A hand-turned rod runs level under a bench seat. This nut travels along it and swings a forked link, which raises one end of the seat.

- Rod: Tr16 x 3, right-hand, greased steel. Its 12 mm end goes through the nut first, and the thread then has to find its way in.
- Fork: two 3 mm strips with their inner faces 22 mm apart and an 8.1 mm hole in each, on a level axis that crosses the rod's at a right angle.
- The fork keeps the nut from turning with the rod, and swings 36 degrees about it over the stroke.
- A tie, 8 mm thick, joins the strips 44 mm from the holes.
- Thrust along the rod: up to 4.2 kN, standing still. It is turned only with the seat empty.
- 20,000 a year.

The nut has to be a thread one way and a hinge the other, so I make it a barrel across the rod with a trunnion at each end. The barrel is 21.6 mm long, for 0.4 mm of play in the fork, and 25 mm across.

That leaves 2.5 mm of wall between thread and end faces, and about 18 mm of full thread, or six turns. At 4.2 kN the flanks see about 10 MPa.

The trunnions are 8 mm across and 4.5 mm long, so they reach right through the strips. Each takes 2.1 kN at up to 1.9 mm from the barrel: 80 MPa in bending.

The 13 mm bore lets the rod's 12 mm end pass, and a countersink 17 mm wide guides the thread in.

Free-cutting steel, 11SMnPb30, suits a piece that is all machining. The barrel and trunnions are turned from bar, then the nut is drilled and threaded crosswise in a second set-up, and blackened.

The model, in FreeCAD:

```python
"""Right-hand nut."""

import FreeCAD as App
import Part
from FreeCAD import Vector
from math import asin, cos, degrees, radians, tan

LENGTH = 560
RAIL_T = 28
LEG_H = 403
APRON_H = 60
PAD_T = 2
BUFFER_T = 2
INNER_X = LENGTH / 2 - RAIL_T
BASE_Z = PAD_T + LEG_H
RAIL_Z = BASE_Z + BUFFER_T
APRON_Z = BASE_Z - APRON_H
SCREW_Z = RAIL_Z + 13
LEAD = 3
NUT_BORE = 13
NUT_ROOT_D = 16.5
FLANK = 15
GROOVE = 1.03
RUN_OUT = 5
RUN_OUT_X = 35
CHAMFER = 0.5
NUT_D, NUT_L, NUT_MOUTH, MOUTH_ANGLE, TRUNNION_L = 25, 21.6, 17, 30, 4.5
PIVOT_D = 8
CLEVIS_REACH = 24
LINK_L = 184
LINK_X, LINK_Z = INNER_X - CLEVIS_REACH, APRON_Z + 13
LINK_ANGLE = degrees(asin((SCREW_Z - LINK_Z) / LINK_L))
NUT_X = LINK_X - LINK_L * cos(radians(LINK_ANGLE))
THREAD_START = RUN_OUT_X + RUN_OUT / 2
NUT_PHASE = (THREAD_START + LEAD / 2 - NUT_X) % LEAD  # a nut's groove faces the screw's ridge


def thread_groove(root_d, open_d, start, turns, left):
    """A trapezoidal groove along z, turn by turn; it crosses +x at the start."""
    mouth = GROOVE + abs(open_d - root_d) * tan(radians(FLANK))
    helix = Part.makeLongHelix(LEAD, turns * LEAD, root_d / 2, 0, left)
    profile = Part.makePolygon([
        Vector(root_d / 2, 0, -GROOVE / 2),
        Vector(open_d / 2, 0, -mouth / 2),
        Vector(open_d / 2, 0, mouth / 2),
        Vector(root_d / 2, 0, GROOVE / 2),
        Vector(root_d / 2, 0, -GROOVE / 2),
    ])
    groove = Part.Wire(helix.Edges).makePipeShell([profile], True, True)
    return groove.translated(Vector(0, 0, start))


def chamfered_cylinder(length, diameter):
    """A cylinder along y, centred, with both ends chamfered."""
    cylinder = Part.makeCylinder(diameter / 2, length, Vector(0, -length / 2, 0), Vector(0, 1, 0))
    rims = [e for e in cylinder.Edges if isinstance(e.Curve, Part.Circle)]
    return cylinder.makeChamfer(CHAMFER, rims)


left = False

barrel = chamfered_cylinder(NUT_L, NUT_D)
trunnions = chamfered_cylinder(NUT_L + 2 * TRUNNION_L, PIVOT_D)

bottom = Vector(0, 0, -NUT_D / 2)
bore = Part.makeCylinder(NUT_BORE / 2, 2 * NUT_D, bottom)
mouth = Part.makeCone(NUT_MOUTH / 2, 0, NUT_MOUTH / 2 / tan(radians(MOUTH_ANGLE)), bottom)
# the seam is turned to -y, clear of the joints between the thread's turns
hole = bore.fuse(mouth).rotated(Vector(0, 0, 0), Vector(0, 0, 1), -90)

nut = (
    barrel.fuse(trunnions)
    .cut(hole)
    .cut(thread_groove(NUT_ROOT_D, NUT_BORE - 1, NUT_PHASE - 6 * LEAD, 12, left))
)

result = nut
Part.show(result)
```
